- Keeps dirt and water thrown by a drive wheel away from electronics inboard of it.
- Datum: wheel centre. The wheel is 170 mm across and 40 mm wide, and moves 10 mm up and down.
- Floor plate: 43 mm below, with M4 threads 62 mm inboard, 66 mm ahead and behind.
- Cross walls stand 93 mm ahead and behind. The front one reaches the side frame, the rear one ends 44 mm inboard.
- A side frame stands 30 mm outboard. It is open at the wheel, in an arch 174 mm wide that reaches 87 mm above.
- The wheel's arm fills the space 27 to 37 mm inboard and runs on fore and aft.
- A gear housing 64 mm across passes inboard along the axle and moves with the wheel. Screw heads on its larger flange end 47 mm inboard.
- Cables run from 135 mm above.
- The same piece should fit left and right. 400 a year.

Splashes and no real load: thin sheet is enough. I use 2 mm 5052 aluminium, laser cut and bent, which needs no paint against water.

An upright wall stands 49 mm inboard, 2 mm clear of the screw heads. A roof runs from it to 1 mm short of the side frame. Its underside is 100 mm above the centre; the raised tyre reaches 95 mm.

Two skirts hang from the roof fore and aft, 88 mm from the axle. They begin outboard of the arm, 4 mm clear of it, and stop 29 mm above the axle.

The gear housing moves in a notch 72 mm wide with a round top, 4 mm clear each side. The notch is open at the bottom, so the guard drops in from above over the fitted drive.

Two feet turned inboard, one each side of the notch, take an M4 screw each. The piece is symmetrical about the axle, so turning it round makes the other side's guard.

The part in CadQuery (millimetres):

```python
"""Wheel guard. A wall, a roof and two skirts keep the tyre's spray from the electrics.
x runs outboard from the robot's middle and z up from the ground; the wheel's centre is at (222, 0, 85)."""

import cadquery as cq

WHEEL_D = 170
AXLE_Z = WHEEL_D / 2
GUARD_X, GUARD_Z, GUARD_HALF, GUARD_FOOT, GUARD_NOTCH = 171, 185, 90, 20, 72
GUARD_SKIRT_X, GUARD_SKIRT_Z, WHEEL_TRAVEL = 199, 114, 10
GUARD_HOLES = [(GUARD_X - 11, s * 66) for s in (1, -1)]
FLOOR_Z, FLOOR_T = 36, 6                         # the floor plate's underside and thickness
BASE_Z = FLOOR_Z + FLOOR_T
SIDE_X = 252
SHEET, SHEET_R = 2, 2

bend, top, out, wall = SHEET + SHEET_R, GUARD_Z + SHEET, SIDE_X - 1, GUARD_X + SHEET
flat = GUARD_HALF - bend

guard = (
    cq.Workplane("XZ")
    .moveTo(GUARD_X - GUARD_FOOT, BASE_Z)
    .lineTo(wall - bend, BASE_Z)
    .tangentArcPoint((bend, bend))
    .lineTo(wall, GUARD_Z - SHEET_R)
    .tangentArcPoint((SHEET_R, SHEET_R))
    .lineTo(out, GUARD_Z)
    .lineTo(out, top)
    .lineTo(GUARD_X + bend, top)
    .tangentArcPoint((-bend, -bend))
    .lineTo(GUARD_X, BASE_Z + SHEET + SHEET_R)
    .tangentArcPoint((-SHEET_R, -SHEET_R))
    .lineTo(GUARD_X - GUARD_FOOT, BASE_Z + SHEET)
    .close()
    .extrude(flat, both=True)
)

skirts = (
    cq.Workplane("YZ", origin=(GUARD_SKIRT_X, 0, 0))
    .moveTo(GUARD_HALF, GUARD_SKIRT_Z)
    .lineTo(GUARD_HALF, top - bend)
    .tangentArcPoint((-bend, bend))
    .lineTo(-flat, top)
    .tangentArcPoint((-bend, -bend))
    .lineTo(-GUARD_HALF, GUARD_SKIRT_Z)
    .lineTo(-GUARD_HALF + SHEET, GUARD_SKIRT_Z)
    .lineTo(-GUARD_HALF + SHEET, top - bend)
    .tangentArcPoint((SHEET_R, SHEET_R))
    .lineTo(flat, GUARD_Z)
    .tangentArcPoint((SHEET_R, -SHEET_R))
    .lineTo(GUARD_HALF - SHEET, GUARD_SKIRT_Z)
    .close()
    .extrude(out - GUARD_SKIRT_X)
)

# the reducer swings in this notch
notch = (
    cq.Workplane("YZ", origin=(wall, 0, BASE_Z))
    .slot2D(2 * (AXLE_Z + WHEEL_TRAVEL - BASE_Z) + GUARD_NOTCH, GUARD_NOTCH, 90)
    .extrude(-SHEET - GUARD_FOOT)
)

holes = (
    cq.Workplane("XY", origin=(0, 0, BASE_Z))
    .pushPoints(GUARD_HOLES)
    .circle(2.25)
    .extrude(SHEET)
)

result = guard.union(skirts).cut(notch).cut(holes)
```
